- Covers the status light on the back of a prosthetic hand and spreads the light of separate LEDs into an even ring.
- It sits in a hexagonal groove. The outer wall is 33.6 mm across flats, and the island in the middle is 22.5 mm across flats.
- Datum is the groove's floor. A 1 mm circuit board lies on it, and the hand's surface is at 4.1 mm. The cover must end flush there.
- Eighteen LEDs and three solder joints stand on the board in a band 3.5 mm wide, whose middle runs 14 mm from the centre, measured square to each side. Keep 1.5 mm clear above the board there.
- It meets rain, sleeves and light knocks, and carries no load.
- 200 a year.

The cover has to pass light, hide the single LEDs and fill a groove without a step. At 200 a year a mould for a clear plastic isn't worth its price, so I print it in translucent resin, with its visible face on the platform.

Height follows from the groove: 4.1 mm less the 1 mm board leaves 3.1 mm. I hollow the underside by 1.7 mm, which clears the LEDs and solder joints and leaves a 1.4 mm roof to scatter the light. The channel is 3.8 mm wide against the 3.5 mm band. Two rims remain, each about 0.7 mm thick, and they stand on the board's edges. The outline is 0.13 mm smaller than the groove on every side. That gap takes the adhesive, so no screws or clips show on the face.

The model, in build123d:

```python
"""Light cover, visible face up. z = 0 is its underside, which lies on the board, 1 mm above the groove's floor."""

from build123d import *

LIGHT_OUT = 19.4
LIGHT_IN = 13
LIGHT_TOP = 27.6
LIGHT_FLOOR = 23.5
RING_THICK = 1

high = LIGHT_TOP - LIGHT_FLOOR - RING_THICK
with BuildPart() as cover:
    with BuildSketch():
        RegularPolygon(LIGHT_OUT - 0.15, 6)
        RegularPolygon(LIGHT_IN + 0.15, 6, mode=Mode.SUBTRACT)
    extrude(amount=high)
    with BuildSketch():
        RegularPolygon(LIGHT_OUT - 1, 6)
        RegularPolygon(LIGHT_IN + 1, 6, mode=Mode.SUBTRACT)
    extrude(amount=high - 1.4, mode=Mode.SUBTRACT)

result = cover.part
```
